A robot's torso is a 3 mm ABS shell in a front and a rear half that meet edge to edge down each side. Such an edge alone is too thin to glue, so something must back the joint from inside along the flank. It carries no more than the shell's own weight and a hand's push. Heights are from the floor: a steel plate ends at 884 below, and a round opening for the shoulder begins at 1,122 above. At the joint the shell's inner face stands about 92 mm from the mid-plane at 888, 97 at 925, 110 at 970, 124 at 1,025 and 128 from 1,070 upward. We need 300 a year.

The joint must be turned from an edge into a lap. A strip 24 mm wide gives each half 12 mm to be glued to, over a length of 232 mm: nearly 2,800 mm² a side in place of a 3 mm edge.

The flank curves along its height and across the joint, so a flat strip would touch only in places. I form it from ABS over a pad with the torso's own curve and trim it. The face then follows the shell at an even 0.15 mm, which is the adhesive's thickness. ABS also bonds to the shell with the same glue and moves with it in heat.

It is 2 mm thick. It runs from 888 to 1,120, which keeps it 4 mm off the plate below and 2 mm short of the shoulder opening.

The part in CadQuery (millimetres):

```python
"""Flank strip."""

import math
import cadquery as cq

WALL = 3
BOND_GAP = 0.15  # adhesive between a fitting and the shell under it
STRIP_T = 2
STRIP_W = 24
DRAFT, DRAFT_REACH = 2, 15  # a formed half flares by this angle over this depth at its rim
WAIST_Z = 880
TORSO = [  # height, half width, depth to the front, depth to the back, fullness
    (866, 95, 95, 95, 2), (886, 95, 95, 95, 2), (905, 96, 89, 89, 2.1), (925, 100, 84, 84, 2.3), (970, 113, 83, 92, 2.7),
    (1025, 127, 85, 97, 3.5), (1070, 131, 86, 98, 4.4), (1125, 131, 85, 97, 4.8), (1165, 131, 80, 91, 4.8), (1186, 131, 74, 82, 4.6),
    (1196, 130, 70, 76, 4.4), (1203, 126, 67, 72, 4.2), (1208, 118, 64, 68, 3.9), (1214, 102, 60, 63, 3.4), (1222, 78, 54, 56, 2.8),
    (1229, 58, 48, 49, 2.3), (1236, 47, 44, 44, 2.1), (1246, 42, 42, 42, 2), (1270, 42, 42, 42, 2), (1340, 42, 42, 42, 2)]
FLANK_DRAFT = 0.014  # the fuller a section, the more its flanks lean in from the parting: 3.5 degrees at the chest
SHOULDER_HOLE = 56  # under each sleeve, for the shoulder bar
ARM_X = 168
WAIST_T = 4
SHOULDER_Z = 1150


def smooth(rows, s, knots=None):
    """The row at s, on curves that pass through the rows and never overshoot them. s runs along knots, or along the first column."""
    knots = knots or [r[0] for r in rows]
    k = max([0] + [i for i in range(len(rows) - 1) if knots[i] <= s])

    def rate(i):
        i = min(max(i, 0), len(rows) - 2)
        return [(b - a) / (knots[i + 1] - knots[i]) for a, b in zip(rows[i], rows[i + 1])]

    def slope(i):
        return [2 * p * q / (p + q) if p * q > 0 else 0 for p, q in zip(rate(i - 1), rate(i))]

    h = knots[k + 1] - knots[k]
    t = (s - knots[k]) / h
    return [(1 + 2 * t) * (1 - t) ** 2 * a + t * (1 - t) ** 2 * h * p + t * t * (3 - 2 * t) * b + t * t * (t - 1) * h * q for a, b, p, q in zip(rows[k], rows[k + 1], slope(k), slope(k + 1))]


def run_of(rows):
    """The length along a body's outline at each of its rows."""
    run = [0]
    for a, b in zip(rows, rows[1:]):
        run.append(run[-1] + math.hypot(b[0] - a[0], max(abs(v - u) for u, v in zip(a[1:4], b[1:4]))))
    return run


def steps(start, end, count):
    return [start + (end - start) * k / count for k in range(count + 1)]


def oval(t, fullness):
    """A point of the unit section: 2 is a circle, 5 nearly a square."""
    r = (abs(math.cos(t)) ** fullness + abs(math.sin(t)) ** fullness) ** (-1 / fullness)
    return r * math.cos(t), r * math.sin(t)


def outward(spot, s, t):
    return (spot(s, t + 0.001) - spot(s, t - 0.001)).cross(spot(s + 0.01, t) - spot(s - 0.01, t)).normalized()


def flare(depth):
    """How far a formed half stands out at this depth from its parting."""
    return math.tan(math.radians(DRAFT)) * max(DRAFT_REACH - depth, 0) ** 2 / (2 * DRAFT_REACH)


def flared(spot, pull):
    """The surface spot as both formed halves have it."""
    return lambda s, t: spot(s, t) + outward(spot, s, t) * flare(abs(spot(s, t).dot(cq.Vector(pull))))


def seam_strip(spot, stations, t, wall, low, high):
    """A strip that follows the inside of two formed halves along their seam at t, trimmed to the box between two corners."""
    sections = []
    for s in stations:
        normal, sideways = outward(spot, s, t), (spot(s, t + 0.001) - spot(s, t - 0.001)) * (1 / 0.002)
        plane = cq.Plane(spot(s, t), sideways, sideways.cross(normal))
        turns = [t + across / sideways.Length for across in steps(-0.65 * STRIP_W, 0.65 * STRIP_W, 8)]
        face = lambda depth: [(spot(s, u) - outward(spot, s, u) * depth).projectToPlane(plane) for u in turns]
        outer, inner = face(wall + BOND_GAP), face(wall + BOND_GAP + STRIP_T)[::-1]
        sections.append(cq.Wire.assembleEdges([
            cq.Edge.makeSpline(outer), cq.Edge.makeLine(outer[-1], inner[0]),
            cq.Edge.makeSpline(inner), cq.Edge.makeLine(inner[-1], outer[0])]))
    size = (cq.Vector(high) - cq.Vector(low)).toTuple()
    trim = cq.Workplane("XY", origin=low).box(*size, centered=False)
    return cq.Workplane(obj=cq.Solid.makeLoft(sections)).intersect(trim)


TORSO_RUN = run_of(TORSO)


def torso_spot(s, t):
    z, wide, front, back, fullness = smooth(TORSO, s, TORSO_RUN)
    u, v = oval(t, fullness)
    return cq.Vector(wide * u * (1 - FLANK_DRAFT * (fullness - 2) * abs(v)), (back if v > 0 else front) * v, z)


def torso_run(z):
    """The length along the torso's outline at this height."""
    return smooth([(row[0], run) for row, run in zip(TORSO, TORSO_RUN)], z)[1]


FLANK_STRIP = (WAIST_Z + WAIST_T + 4, SHOULDER_Z - SHOULDER_HOLE / 2 - 2)


def torso_strip(bottom, top):
    stations = steps(torso_run(bottom - 4), torso_run(top + 4), 36)
    return seam_strip(flared(torso_spot, (0, 1, 0)), stations, 0, WALL, (0, -STRIP_W / 2, bottom), (ARM_X, STRIP_W / 2, top))


result = torso_strip(*FLANK_STRIP)
```
